A drone's camera stores pictures on a microSD card behind a slot in its side wall. The slot needs a closure that the pilot can take out and put back with bare fingers.

Datum: the middle of the slot, on the wall's outer face, in mm.

- The slot is 12.4 long and 2 high, with 0.6 corner radii, in a 1.5 thick wall.
- The card holder begins 2.1 behind the outer face. The card, 15 long, stands 1.1 out of it, so its end lies 1 behind the outer face.
- The camera tilts in a yoke. A round boss of the yoke, 26 across, is centred 15.5 above and 4 to one side of the slot, and stands 0.5 off the wall. It must never touch the cap. Farther out, the yoke's arms pass 2.5 off the wall.
- Splashing water, sun, heat from the camera.
- 3,000 a year.

A soft plug seals by its own squeeze and needs no latch. I press it in silicone, which stays soft in sun and heat.

The plug measures 12.8 by 2.4 mm, so the slot squeezes it by 0.2 mm on every side. It reaches only 0.7 mm into the wall, because the card's end lies 1 mm behind the outer face. A plug 1.4 mm deep would stop 0.7 mm short of the card holder, but run 0.4 mm into the card: the cap would stay proud, or push the card and perhaps release it. At 0.7 mm deep, 0.3 mm is left to the card. The squeeze takes a fifth off the plug's section and so lengthens it by less than 0.2 mm, which still clears the card. The shorter plug holds about half as hard as the deeper one would, which is enough, as the cap weighs only 0.1 g.

The head covers the slot's edge and gives a fingernail something to lift. It is 15.4 mm long, 1.5 mm beyond the slot at each end. Its height is only 3.6 mm, because the yoke's boss is close: the head's upper edge lies 13.7 mm from the tilt axis and the boss ends at 13, so 0.7 mm remains at every tilt angle. It stands 0.9 mm proud, well under the yoke's arms.

There is no strap, which keeps loose rubber away from the yoke. The price is that a cap can be lost.

CAD program (FreeCAD, mm):

```python
"""Card cap. Rubber plug in the card slot.

x points out of the wall, y runs along the slot and z up. The origin is on the camera's tilt axis: the brief's datum lies at (23, -4, -15.5).
"""

import FreeCAD as App
import Part
from FreeCAD import Vector

CARD_SLOT, CARD_Y, CARD_Z = (12.4, 2), -4, -15.5  # for a microSD card
CAMERA_HALF = 23


def slab(width, height, start, end, radius):
    """A plate centred on the card slot, from x = start to x = end, with rounded corners."""
    corner = Vector(start, CARD_Y - width / 2, CARD_Z - height / 2)
    box = Part.makeBox(end - start, width, height, corner)
    along_x = [e for e in box.Edges if e.BoundBox.XLength > (end - start) / 2]
    return box.makeFillet(radius, along_x)


plug = slab(CARD_SLOT[0] + 0.4, CARD_SLOT[1] + 0.4, CAMERA_HALF - 0.7, CAMERA_HALF, 0.8)  # ends 0.3 short of the card
flange = slab(CARD_SLOT[0] + 3, CARD_SLOT[1] + 1.6, CAMERA_HALF - 0.1, CAMERA_HALF + 0.9, 1.4)

result = plug.fuse(flange).removeSplitter()
Part.show(result)
```
